This plate closes a servo's greased gear train and carries motor, sensor and axles. Millimetres from its centre; top at z 0.
- Plan 36x15, R1, 3 deep; screws 1.6 at ±16.1/±5.6; dowels 1.5 at ±16.1/3.2. Cover above (wall 1.0, R1.7 round screws and dowels), band below (wall 1.2, R1.9 round screws).
- Motor 12 across: x −8.2, face z −2.3, pilot 4x1.2, clocking hole 1.1 at x −12.2; pinion to z 1.5.
- Bush 3.5x1.8: x −1.6, top z 0.25, under an 11.1 wheel.
- Pin 1.5: x −8.8, from z 2.7; thrust face z 4.1, inside a turning 6.2 bore.
- Bearing 4x9x2.5: x 6.4, z 1.7, 116 N, round a 2.2 shaft. Lug 2.4 wide, from a 10.4 hub out to radius 6.15, z 1.1–3.5, stopped at ±90° from +x, 0.64 N m.
- Sensor 9.5 square, 4 high: x 6.4, face z −4.5, pilot 5. Its coupler is 4.4 across up to z −1.35, then the 2.2 shaft. Two screws 1.6x4, heads 4.8.
- Board: top z −14.5, holes 1.1 at 12.3/±3.6.
- Axes within 0.02. 20,000 yearly.

So many seats on one plate call for a moulding, in PA6-GF30 for stiffness. A mould will not hold axes to 0.02 mm, so the seats of bush, pin, bearing and dowels carry stock and are milled in one set-up, placed from the motor's pilot bore, which stays as moulded.

The end pin stands 0.6 mm from the motor axis, above its pinion. A hollow hood, 5.7 mm across, spans the pinion and holds the pin, with 0.25 mm to the bore turning round it.

The bearing's post is 3.99 mm outside and about 2.4 mm inside, to pass the shaft. Bending at its shoulder is 116 × 1.25/5.4 = 27 MPa. Two blocks, up to 5 mm long, meet the lug.

Underneath, a ring and three ribs seat the sensor. Two screw bosses end 0.15 mm short of its back, so the screw heads clamp the sensor itself. Two pegged pillars reach down to the board.

The floor over the pockets is 1.2 mm thick. A lip enters the cover with 0.05 mm of play a side, and four lips round the screws enter the band.

The model, in build123d:

```python
"""Gear deck. With stock, the moulding before its seats are milled."""

from math import radians, tan
from typing import NamedTuple
from build123d import *

LENGTH, WIDTH, CORNER_R = 36, 15, 1
BOTTOM_H, BAND_H, DECK_H = 4, 10.5, 3
SEAM = BOTTOM_H + BAND_H + DECK_H  # height of the deck's top above the servo's base; the model has this face at z = 0
WALL = 1.2
DRAFT, INNER_DRAFT = 1, 0.5
LIP_T, LIP_H, LIP_DRAFT, COVER_PLAY, CORNER_PLAY, BAND_PLAY = 0.8, 0.9, 3, 0.05, 0.15, 0.15  # lips at the joints and their play a side
LEAD_IN, ROOT_R, SEAM_BREAK = 0.3, 0.3, 0.1
SCREW_X, SCREW_Y = 16.1, 5.6  # case screws
SCREW_HOLE_D = 1.9
PILOT_D = 1.35
PORT_R = 1.9
LIP_R = PORT_R + BAND_PLAY + LIP_T
DOWEL_D = 1.5
DOWEL_Y = 3.2
DOWEL_DEPTH = 2.1
DOWEL_SLOT = 0.2


class Gear(NamedTuple):
    module: float
    teeth: int
    shift: float
    addendum: float = 1
    pressure_angle: float = 20
    backlash: float = 0.015
    root_fillet: float = 0  # of moulded teeth; hobbed ones take theirs from the hob

    @property
    def pitch_d(self):
        return self.module * self.teeth

    @property
    def tip_d(self):
        return self.module * (self.teeth + 2 * self.addendum + 2 * self.shift)

    @property
    def root_d(self):
        return self.module * (self.teeth - 2.5 + 2 * self.shift)


SHIFT = 0.5  # the pinions are shifted outward and topped to a land of a quarter module or more, the wheels shifted inward
FINE, COARSE = 0.3, 0.4
MOTOR_PINION, FIRST_WHEEL = Gear(FINE, 8, SHIFT, 0.85), Gear(FINE, 36, -SHIFT, backlash=0.04)
FIRST_PINION, SECOND_WHEEL = Gear(FINE, 9, SHIFT, 0.9), Gear(FINE, 39, -SHIFT, backlash=0.03)
SECOND_PINION, THIRD_WHEEL = Gear(FINE, 10, SHIFT, 0.92), Gear(FINE, 38, -SHIFT)
THIRD_PINION, OUTPUT_WHEEL = Gear(COARSE, 10, SHIFT, 0.92), Gear(COARSE, 30, -SHIFT, root_fillet=0.2)
STAGES = [(MOTOR_PINION, FIRST_WHEEL), (FIRST_PINION, SECOND_WHEEL), (SECOND_PINION, THIRD_WHEEL), (THIRD_PINION, OUTPUT_WHEEL)]
CENTRES = [(pinion.pitch_d + wheel.pitch_d) / 2 for pinion, wheel in STAGES]
OUTPUT_X = 6.4
MIDDLE_X = OUTPUT_X - CENTRES[3]
END_X = MIDDLE_X - CENTRES[2]
MOTOR_X = MIDDLE_X - CENTRES[0]
PIN_D = 1.5
END_PIN_Z = 2.7
PIN_SLIP = 0.005
DOWEL_SLIP = 0.02
PIN_BOSS_D = 3.4
BUSH_D = 3.5
BUSH_L = 1.8
BUSH_GRIP = 0.03
BUSH_PROUD = 0.15
BUSH_BOSS_D = 5.6
FLOAT = 0.05
FIRST_Z = 0.3
HOOD_D, HOOD_H, HOOD_ROOF_Z, HOOD_BORE_D, HOOD_THRUST_D, WHEEL_ROOM = 5.7, 4.1, 1.8, 3.9, 2.4, 0.2
LOWER_BUSH_Z = FIRST_Z - FLOAT - BUSH_L
OUTPUT_Z = 1.7
HUB_D = 10.4
HUB_H = 1.8
LOWER_BEARING = (4, 9, 2.5)
RING_SLIP = 0.01
POST_SEAT_D = LOWER_BEARING[0] - RING_SLIP
LUG_W = 2.4
COVER_WALL, COVER_CORNER_R = 1, 1.7
RING_ROOM = 0.1
MOTOR_D = 12
MOTOR_L = 12
MOTOR_Z = -2.3
NOSE_D = 4
NOSE_H = 1.2
GLUE_GAP = 0.05
PEG_D = 1
PEG_L = 0.7
MOTOR_PEG_X = -4
RIB_T = 0.9
POST_D, POST_FOOT_D, POST_TOP, COUPLER_HOLE_D = 4.9, 6.2, 4.2, 2.4
STOP_L, STOP_W, STOP_Y = 5, 2, 5.3  # the two blocks that the lug meets
POT_W = 9.5
POT_H = 4
POT_Z = -4.5
POT_BUSH_D = 5
POT_PLAY = 0.05
POT_WALL_L, POT_WALL_Z, POT_RIB_PITCH = 8, -6.5, 3
POT_SCREW_X = 6.5
POT_SCREW_BOSS_D = 3.3
POT_NIP = 0.15
PILLAR_X, PILLAR_Y, PILLAR_D, TIE_L = 12.3, 3.6, 1.8, 1.9  # two pillars seat the board
FILM_T = 0.2
BOARD_TOP = SEAM + MOTOR_Z - MOTOR_L - FILM_T
UP = (Align.CENTER, Align.CENTER, Align.MIN)
SCREWS = [(sx * SCREW_X, sy * SCREW_Y) for sx in (-1, 1) for sy in (-1, 1)]
DOWELS = [(side * SCREW_X, DOWEL_Y) for side in (-1, 1)]
POT_SCREWS = [(OUTPUT_X + POT_SCREW_X, 0), (OUTPUT_X - POT_SCREW_X, POT_RIB_PITCH)]  # the second stands aside to clear the motor
PILLARS = [(PILLAR_X, side * PILLAR_Y) for side in (-1, 1)]


def level(z):
    return Plane.XY.offset(z)


def drafted(sketch, amount, angle):
    """A sketch extruded along z, with its sides leaning in by the angle."""
    solids = []
    for region in sketch.faces():
        with BuildPart() as solid:
            extrude(region, amount=amount, dir=(0, 0, 1))
            sides = [face for face in solid.faces() if abs(face.normal_at().Z) < 0.5]
            draft(sides, Plane(region.center(), z_dir=(0, 0, amount)), angle)
        solids.append(solid.part)
    return solids


def corner_blocks(radius, z=0):
    """The four corners of the case, each rounded about its screw."""
    with BuildSketch(level(z)) as blocks:
        with GridLocations(2 * (SCREW_X - radius) + 10, 2 * (SCREW_Y - radius) + 10, 2, 2):
            RectangleRounded(10, 10, radius)
    return blocks.sketch


def inside(wall, corner_r, z=0, dowel_r=0):
    """The room within the walls and between the four screw corners, two of which may reach on round the dowels."""
    with BuildSketch(level(z)) as room:
        Rectangle(LENGTH - 2 * wall, WIDTH - 2 * wall)
        add(corner_blocks(corner_r), mode=Mode.SUBTRACT)
        if dowel_r:
            with Locations((0, DOWEL_Y - dowel_r + 5)):
                with GridLocations(2 * (SCREW_X - dowel_r) + 10, 0, 2, 1):
                    RectangleRounded(10, 10, dowel_r, mode=Mode.SUBTRACT)
    return room.sketch


def spigot(outline, height):
    """A plug of that outline, drafted and with a lead-in at its tip."""
    with BuildPart() as plug:
        add(drafted(outline, height, LIP_DRAFT))
        chamfer(plug.edges().group_by(Axis.Z)[-1 if height > 0 else 0], LEAD_IN)
    return plug.part


def band_lips(z, height):
    """Four lips that enter the band round its screw ports."""
    with BuildPart() as lips:
        add(spigot(inside(WALL + BAND_PLAY, PORT_R + BAND_PLAY, z), height))
        add(drafted(inside(WALL, LIP_R, z), height, -LIP_DRAFT), mode=Mode.SUBTRACT)
    return lips.part


def half_section(*points):
    """A section of (radius, z) points, to be revolved about z."""
    with BuildSketch(Plane.XZ) as section:
        Polygon(*points, align=None)
    return section.sketch


def blind_hole(d, mouth, floor, lead=LEAD_IN, stock=0):
    """Section of a hole along z, with a lead-in at its mouth; stock is left on its wall and floor."""
    way = 1 if floor > mouth else -1
    r, floor = d / 2 - stock, floor - way * stock
    return half_section((0, mouth), (d / 2 + lead / 2, mouth), (r, mouth + way * (lead + 2 * stock)), (r, floor), (0, floor))


def revolved(section):
    with BuildPart() as solid:
        revolve(section, Axis.Z)
    return solid.part


def hood_bore():
    """Section of the motor's pilot and of the room for its pinion."""
    pilot_r, pilot_top = NOSE_D / 2 + 0.01, MOTOR_Z + NOSE_H + RING_ROOM
    return half_section((0, MOTOR_Z), (pilot_r + LEAD_IN / 2, MOTOR_Z), (pilot_r, MOTOR_Z + LEAD_IN), (pilot_r, pilot_top), (HOOD_BORE_D / 2, pilot_top),
                        (HOOD_BORE_D / 2 - (HOOD_ROOF_Z - pilot_top) * tan(radians(LIP_DRAFT)), HOOD_ROOF_Z), (0, HOOD_ROOF_Z))


def coupler_bore():
    """Section of the potentiometer's pilot and of the coupler's way through the post."""
    pilot_r, lean = POT_BUSH_D / 2 + POT_PLAY, tan(radians(INNER_DRAFT))
    return half_section((0, POT_Z), (pilot_r + LEAD_IN / 2, POT_Z), (pilot_r, POT_Z + LEAD_IN), (pilot_r + (POT_Z + WALL) * lean, -WALL),
                        (COUPLER_HOLE_D / 2 + (POST_TOP + WALL) * lean, -WALL), (COUPLER_HOLE_D / 2, POST_TOP), (0, POST_TOP))


def peg():
    """A locating peg that points down from z = 0."""
    return revolved(half_section((0, 0), (PEG_D / 2, 0), (PEG_D / 2, LEAD_IN - PEG_L), (PEG_D / 2 - LEAD_IN / 2, -PEG_L), (0, -PEG_L)))


stock = 0

boss_end, pillar_end, bush_mouth = POT_Z - POT_H + POT_NIP, BOARD_TOP - SEAM, LOWER_BUSH_Z + BUSH_L - BUSH_PROUD
lip_r, first_wheel_room = COVER_CORNER_R + CORNER_PLAY, FIRST_WHEEL.tip_d / 2 + WHEEL_ROOM
with BuildPart() as deck:
    with BuildSketch(level(-DECK_H), mode=Mode.PRIVATE) as plan:
        RectangleRounded(LENGTH, WIDTH, CORNER_R)
    add(drafted(plan.sketch, DECK_H, INNER_DRAFT))
    chamfer(deck.edges().group_by(Axis.Z)[-1], SEAM_BREAK)
    with BuildSketch(level(-DECK_H), mode=Mode.PRIVATE) as pockets:
        add(inside(WALL, LIP_R))
        with Locations((MOTOR_X, 0)):
            Circle(MOTOR_D / 2 + GLUE_GAP + RIB_T, mode=Mode.SUBTRACT)
            Rectangle(LENGTH, WIDTH, align=(Align.MAX, Align.CENTER), mode=Mode.SUBTRACT)
        fillet(pockets.vertices().group_by(Axis.X)[0], 0.5)
        with Locations((MOTOR_X, 0)):
            Circle(MOTOR_D / 2 + GLUE_GAP)
        with Locations((WALL - LENGTH / 2, 0)):
            RectangleRounded(2 * LIP_T, 2 * (SCREW_Y - LIP_R - FLOAT), 0.5, align=(Align.MIN, Align.CENTER))
    add(drafted(pockets.sketch, DECK_H - WALL, DRAFT), mode=Mode.SUBTRACT)
    fillet(deck.edges().filter_by_position(Axis.Z, -WALL - 0.01, -WALL + 0.01), ROOT_R)
    # underside: seats of motor, potentiometer and board
    with BuildSketch(level(MOTOR_Z), mode=Mode.PRIVATE) as motor_seat:  # pilot boss, cross ribs and the boss of the lower bush
        with Locations((MOTOR_X, 0)):
            Circle(NOSE_D / 2 + RIB_T)
            Rectangle(MOTOR_D + RIB_T, RIB_T)
            Rectangle(RIB_T, MOTOR_D + RIB_T)
        with Locations((MOTOR_X + MOTOR_PEG_X, 0)):
            Rectangle(3 * PEG_D, 1.5 * PEG_D)
        with Locations((MIDDLE_X, 0)):
            Circle(BUSH_BOSS_D / 2)
    add(drafted(motor_seat.sketch, -MOTOR_Z - WALL, -DRAFT))
    add(band_lips(-DECK_H, -LIP_H))
    with BuildSketch(level(POT_Z), mode=Mode.PRIVATE) as pot_seat:  # a ring, and three ribs from wall to wall
        with Locations((OUTPUT_X, 0)):
            Circle(POT_BUSH_D / 2 + RIB_T)
            with GridLocations(0, POT_RIB_PITCH, 1, 3):
                Rectangle(POT_W + RIB_T, RIB_T)
    add(drafted(pot_seat.sketch, -POT_Z - WALL, -DRAFT))
    with BuildSketch(level(POT_WALL_Z), mode=Mode.PRIVATE) as pot_walls:
        with Locations((OUTPUT_X, 0)):
            with GridLocations(POT_W + 2 * POT_PLAY + RIB_T, 0, 2, 1):
                Rectangle(RIB_T, POT_WALL_L)
    add(drafted(pot_walls.sketch, -POT_WALL_Z - WALL, -INNER_DRAFT))
    for places, d, end in ((POT_SCREWS, POT_SCREW_BOSS_D, boss_end), (PILLARS, PILLAR_D, pillar_end), (DOWELS, PIN_BOSS_D, -DECK_H)):
        with BuildSketch(level(end), mode=Mode.PRIVATE) as bosses:
            with Locations(*places):
                Circle(d / 2)
        add(drafted(bosses.sketch, -end - WALL, -INNER_DRAFT))
    with BuildSketch(level(-DECK_H - LIP_H / 2), mode=Mode.PRIVATE) as ties:  # from each pillar to its corner
        with Locations((PILLAR_X, 0)):
            with GridLocations(0, 2 * PILLAR_Y + RIB_T, 1, 2):
                Rectangle(TIE_L, RIB_T, align=(Align.MIN, Align.CENTER))
    add(drafted(ties.sketch, DECK_H + LIP_H / 2 - WALL, -DRAFT))
    with Locations((MOTOR_X + MOTOR_PEG_X, 0, MOTOR_Z), *[(x, y, pillar_end) for x, y in PILLARS]):
        add(peg())
    # top: lip, hood, stops and post
    add(spigot(inside(COVER_WALL + COVER_PLAY, lip_r, 0, lip_r), LIP_H))
    with BuildSketch(mode=Mode.PRIVATE) as floor:
        add(inside(COVER_WALL + COVER_PLAY + LIP_T, lip_r + LIP_T, 0, lip_r + LIP_T))
        with Locations((MIDDLE_X, 0)):
            Circle(first_wheel_room)
    add(drafted(floor.sketch, LIP_H, -LIP_DRAFT), mode=Mode.SUBTRACT)
    with BuildSketch(mode=Mode.PRIVATE) as hood:  # carries the end pin over the motor pinion
        with Locations((END_X, 0)):
            Circle(HOOD_D / 2)
        with Locations((MIDDLE_X, 0)):
            Circle(first_wheel_room, mode=Mode.SUBTRACT)
        fillet(hood.vertices().group_by(Axis.X)[-1], 0.3)
    add(drafted(hood.sketch, HOOD_H - LEAD_IN, INNER_DRAFT))
    with BuildSketch(mode=Mode.PRIVATE) as stops:
        with Locations((OUTPUT_X - (LUG_W + STOP_L) / 2, 0)):
            with GridLocations(0, 2 * STOP_Y, 1, 2):
                Rectangle(STOP_L, STOP_W)
        for x, r in ((OUTPUT_X, HUB_D / 2 + WHEEL_ROOM), (MIDDLE_X, first_wheel_room)):
            with Locations((x, 0)):
                Circle(r, mode=Mode.SUBTRACT)
    add(drafted(stops.sketch, OUTPUT_Z + HUB_H - WHEEL_ROOM, INNER_DRAFT))
    with Locations((END_X, 0, HOOD_H - LEAD_IN)):
        Cylinder(HOOD_THRUST_D / 2, LEAD_IN + stock, align=UP)
    with Locations((MIDDLE_X, 0, 0)):
        Cylinder(BUSH_BOSS_D / 2, bush_mouth, align=UP)
    for d, height in ((POST_FOOT_D, OUTPUT_Z - LEAD_IN), (POST_D, OUTPUT_Z + stock)):  # foot and shoulder of the lower bearing's post
        with BuildSketch(mode=Mode.PRIVATE) as tier:
            with Locations((OUTPUT_X, 0)):
                Circle(d / 2)
            with Locations((MIDDLE_X, 0)):
                Circle(first_wheel_room, mode=Mode.SUBTRACT)
        add(drafted(tier.sketch, height, DRAFT))
    with Locations((OUTPUT_X, 0, 0)):
        seat_r = POST_SEAT_D / 2
        add(revolved(half_section((0, OUTPUT_Z), (seat_r + stock, OUTPUT_Z), (seat_r + stock, POST_TOP - LEAD_IN - 2 * stock), (seat_r - LEAD_IN / 2, POST_TOP), (0, POST_TOP))))
        add(revolved(coupler_bore()), mode=Mode.SUBTRACT)
    # holes
    with Locations((MOTOR_X, 0, 0)):
        add(revolved(hood_bore()), mode=Mode.SUBTRACT)
    with Locations((MIDDLE_X, 0, 0)):
        add(revolved(blind_hole(BUSH_D - BUSH_GRIP, bush_mouth, LOWER_BUSH_Z, stock=stock)), mode=Mode.SUBTRACT)
    with Locations((END_X, 0, 0)):
        add(revolved(blind_hole(PIN_D + PIN_SLIP, HOOD_H + stock, END_PIN_Z - 2 * FLOAT, LEAD_IN + stock, stock)), mode=Mode.SUBTRACT)
    with Locations(*DOWELS):
        add(revolved(blind_hole(DOWEL_D + DOWEL_SLIP, 0, -DOWEL_DEPTH, stock=stock)), mode=Mode.SUBTRACT)
    if not stock:  # the far dowel only clocks: its hole is milled out to a slot
        with BuildSketch():
            with Locations(DOWELS[0]):
                SlotCenterToCenter(DOWEL_SLOT, DOWEL_D + DOWEL_SLIP)
        extrude(amount=-DOWEL_DEPTH, mode=Mode.SUBTRACT)
    with Locations(*POT_SCREWS):
        add(revolved(blind_hole(PILOT_D, boss_end, -WALL)), mode=Mode.SUBTRACT)
    with Locations(*SCREWS):
        Hole(SCREW_HOLE_D / 2)

result = deck.part
```
